A domed plastic disc guards each drive wheel of a robot and comes off for service. The disc hooks on at its top; this part lies inside it near the foot and holds it to the base plate.

Datum: the plate's top face, midway between two holes; x points outward, y along the robot.

- The holes are 9 mm across, at y = ±70. M4 screws come up through them from below.
- The plate ends at x = 20.
- The disc's inside lies at about x = 44 in the middle and x = 34 at y = ±84.
- The tyre's outer face is at x = -30.
- Load: 100 N by hand on the disc, in any direction.
- The screws are undone at every service.
- Damp floors; 300 a year.

The outer edge has to follow a dome, and 300 a year do not pay for a mould, so the rib is printed in PETG. Its edge takes the disc's curve over 170 mm. At 13 mm thick that is about 2,200 mm² of glue, on which 100 N is 0.05 MPa.

Two feet, each 29 mm wide, reach in over the plate to 14 mm behind the screws, 16 mm short of the tyre. Between them a rounded cut-out leaves a strip about 18 mm wide along the disc.

Repeated screwing would wear a thread in plastic, so each foot takes an M4 insert. It is melted in from above, into a 5 mm pocket 8 mm deep, with 5 mm of solid floor and a 4.5 mm hole under it. The screw comes from below and draws the insert deeper into the part, not out of it. The feet's inner corners are chamfered 5 mm.

CAD program (CadQuery, mm):

```python
"""Low rib. Bonded into the disc; the origin lies between its screws, which draw their inserts down into it."""

import math
import cadquery as cq


def sin(angle):
    return math.sin(math.radians(angle))


def cos(angle):
    return math.cos(math.radians(angle))


POD = [(130, -340, 512, 285, 2, 2.2, 200), (162, -310, 508, 268, 2, 2.25, 200), (192, -270, 498, 264, 2, 2.25, 192),
       (212, -226, 464, 253, 2, 2.15, 172), (231, -190, 432, 239, 2, 2.05, 155), (260, -145, 388, 210, 2, 2, 142),
       (292, -90, 316, 156, 2, 2, 128), (317, 0, 226, 89, 2, 2, 119), (325, 78, 152, 31, 2, 2, 116), (325, 107, 123, 7, 2, 2, 115)]
PLATE_Z = 70
PLATE_T = 5
FLOOR = PLATE_Z + PLATE_T
LAND = 14
RIB_X, RIB_T, RIB_L, RIB_HOLES = 280, 13, 170, [(0, 70), (0, -70)]
CLEAR = {2: 2.4, 3: 3.4, 4: 4.5, 5: 5.5, 6: 6.6, 8: 9}
INSERT_L = {3: 5, 4: 6}


def blend(rows, t):
    """The cubic B-spline that the rows steer."""
    rows = [[2 * a - b for a, b in zip(rows[0], rows[1])], *rows, [2 * a - b for a, b in zip(rows[-1], rows[-2])]]
    k = min(max(int(t), 0), len(rows) - 4)
    f = t - k
    weights = ((1 - f) ** 3, 3 * f ** 3 - 6 * f ** 2 + 4, 1 + 3 * f + 3 * f ** 2 - 3 * f ** 3, f ** 3)
    return [sum(w * v for w, v in zip(weights, column)) / 6 for column in zip(*rows[k:k + 4])]


def skin_point(rows, t, angle):
    z, y0, y1, half, n0, n1, mid = blend(rows, t)
    c, s = cos(angle), sin(angle)
    n, depth = (n0, mid - y0) if s < 0 else (n1, y1 - mid)
    r = (abs(c) ** n + abs(s) ** n) ** (-1 / n)
    return cq.Vector(half * r * c, mid + depth * r * s, z)


def sections(rows, angles):
    for k in range(2 * len(rows) - 1):
        yield [skin_point(rows, k / 2, angle) for angle in angles]


def pod_skin():
    """The side dome about its own z axis, with y up."""
    return cq.Solid.makeLoft([
        cq.Wire.assembleEdges([cq.Edge.makeSpline(points, periodic=True, parameters=list(range(25)))])
        for points in sections(POD, [15 * k - 90 for k in range(24)])
    ])


pod_side = cq.Plane(origin=(-RIB_X, 0, -FLOOR), xDir=(0, 1, 0), normal=(1, 0, 0))

opening = (
    cq.Workplane("XY", origin=(-LAND, 0, 0))
    .rect(80, 2 * (RIB_HOLES[0][1] - LAND))
    .extrude(RIB_T)
    .edges("|Z")
    .fillet(25)
)

rib = (
    cq.Workplane("XY", origin=(-LAND, 0, 0))
    .box(120, RIB_L, RIB_T, centered=(False, True, False))
    .cut(opening)
    .edges("|Z and <X")
    .chamfer(5)
    .intersect(cq.Workplane(obj=pod_skin().moved(cq.Location(pod_side))))
)

result = (
    rib.faces(">Z")
    .workplane(origin=(0, 0, RIB_T))
    .pushPoints(RIB_HOLES)
    .cboreHole(CLEAR[4], 4 + 1, INSERT_L[4] + 2)
)
```
